- Pulls on a robot's link arm from inside a gas-loaded cylinder.
- Datum: the seat in the piston on which the rod's end rests, outward positive. Around it the piston has a Ø35.04 bore, 12 deep, with a 34 x 2.5 O-ring at 6. A Ø22 hole leads through the piston's 12 mm floor.
- Rod seal, for Ø35, at 348 to 355; wiper at 364 to 368. The free lips of both measure Ø33.8. From here the rod moves 5 inward and about 240 outward.
- At the far end a rod eye with an M24 thread begins at 391, behind a lock nut 12 high.
- Always in tension: 45 kN in quick moves, 62 kN when the burst disc opens.
- Oil inside, dust outside.
- The everyday lathe takes 300 mm. 150 a year.

The seals need a hard, smooth Ø35 surface, and shafting is sold hardened, ground and hard-chromed to that size. So the rod is sawn from it and tapped at both ends, and the chrome withstands dust and rust. Chrome put on afterwards, 0.02 a side, would use up the 0.04 play in the piston. Since it only pulls, buckling does not matter.

Its length follows from the eye and the lock nut: 391 - 12 = 379. Only the ends go to the heavy lathe.

There, each end gets a lead-in 2.5 long at 20°, down to Ø33.2 with rounded edges. That is below the O-ring's 34 and the lips' 33.8, so neither this ring nor the rod seal is cut when the rod goes in. With the rod fully in, the outer lead-in still stays clear of the wiper, so it can be painted where the lathe has cut through the chrome.

An M20 thread takes a screw through the piston's floor; an M24 thread, 41 deep, takes a stud to the eye. Around the M24 the rod keeps 510 mm², so 62 kN gives about 121 MPa.

The part in CadQuery (millimetres):

```python
"""Piston rod. z points outward; the brief's datum, the seat in the piston, lies at z = 115."""

import math
import cadquery as cq

PITCH = {20: 2.5, 24: 3}
TAP_DRILL = {20: 17.5, 24: 21}

ROD_D = 35
ROD_START = 115
ROD_END = 494
ROD_LEAD_IN, ROD_LEAD_ANGLE, ROD_TIP_ROUND, ROD_BLEND = 2.5, 20, 0.5, 2
ROD_TIP_R = ROD_D / 2 - ROD_LEAD_IN * math.tan(math.radians(ROD_LEAD_ANGLE))
ROD_PROFILE = [(0, ROD_START), (ROD_TIP_R, ROD_START), (ROD_D / 2, ROD_START + ROD_LEAD_IN),
               (ROD_D / 2, ROD_END - ROD_LEAD_IN), (ROD_TIP_R, ROD_END), (0, ROD_END)]
PISTON_BOLT_SIZE, PISTON_BOLT_LENGTH, PISTON_BOLT_GRIP = 20, 40, 12
PISTON_BOLT_THREAD = PISTON_BOLT_LENGTH - PISTON_BOLT_GRIP + 2 * PITCH[PISTON_BOLT_SIZE]
STUD_SIZE = 24
STUD_IN_ROD = 35
STUD_THREAD = STUD_IN_ROD + 6

part = (
    cq.Workplane("XZ")
    .polyline(ROD_PROFILE)
    .close()
    .revolve(360, (0, 0), (0, 1))
)
part = part.edges("<Z or >Z").fillet(ROD_TIP_ROUND)
part = part.edges("%CIRCLE").edges(cq.selectors.RadiusNthSelector(-1)).fillet(ROD_BLEND)

for end, size, thread in (("<Z", PISTON_BOLT_SIZE, PISTON_BOLT_THREAD), (">Z", STUD_SIZE, STUD_THREAD)):
    part = part.faces(end).workplane().circle(size / 2).cutBlind(-thread)
    part = part.faces(end).workplane().circle(TAP_DRILL[size] / 2).cutBlind(-(thread + 3 * PITCH[size]))

result = part
```
